Two identical end plates close a coil wound from copper strip, one below and one above, both the same way round. They support the turns during winding and insulate the coil's ends afterwards.

Requirements, in mm from the coil axis:

- They sit on a tube 70 outside; the winding is 134 across.
- Below, strip 5.6 wide (x) and 5 thick leaves the winding downwards at (−38, 50) and (38, 0), then bends towards +y on a 7.5 centreline radius.
- Above, a resin well 8 (x) × 28 (y) for a thermal switch is centred at (42, 0). Nothing but resin may lie between it and the winding.
- At most 5 thick, as the strip then runs past underneath.
- 800 V on the winding; pulsed field, so no metal.
- Cast in epoxy later; 70 °C in service.
- 120 a year.

One shape has to serve both ends, so it carries both openings everywhere. G10 sheet insulates, takes the heat and bonds well to epoxy. At 3 mm it leaves 2 mm for resin between plate and strip. It is routed from sheet.

The ring is 134 mm outside, level with the winding, and 70.2 mm inside, which leaves a thin glue line on the tube.

Both notches are 22 × 34 mm with 4 mm corners for the cutter. The one at (38, 0) passes the inner strip end below and surrounds the switch well above, with 3 mm to spare at the well's two ends and its outer side. The one at (−42, 59) breaks through the rim, so the outer strip end can drop and bend to the rear without touching an edge.

The part in build123d (millimetres):

```python
"""Cheek."""

from build123d import *

PLAY = 0.2
LINER_D = 70
COIL_OD = 134
LEAD_X = 38
CHEEK_T, NOTCH_R = 3, 4
CHEEK_NOTCH, CHEEK_NOTCHES = (22, 34), [(-42, 59), (LEAD_X, 0)]  # for the strip's ends below, and the thermal switch above

with BuildPart() as cheek:
    with BuildSketch():
        Circle(COIL_OD / 2)
        Circle((LINER_D + PLAY) / 2, mode=Mode.SUBTRACT)
        with Locations(CHEEK_NOTCHES):
            RectangleRounded(*CHEEK_NOTCH, NOTCH_R, mode=Mode.SUBTRACT)
    extrude(amount=CHEEK_T)

result = cheek.part
```
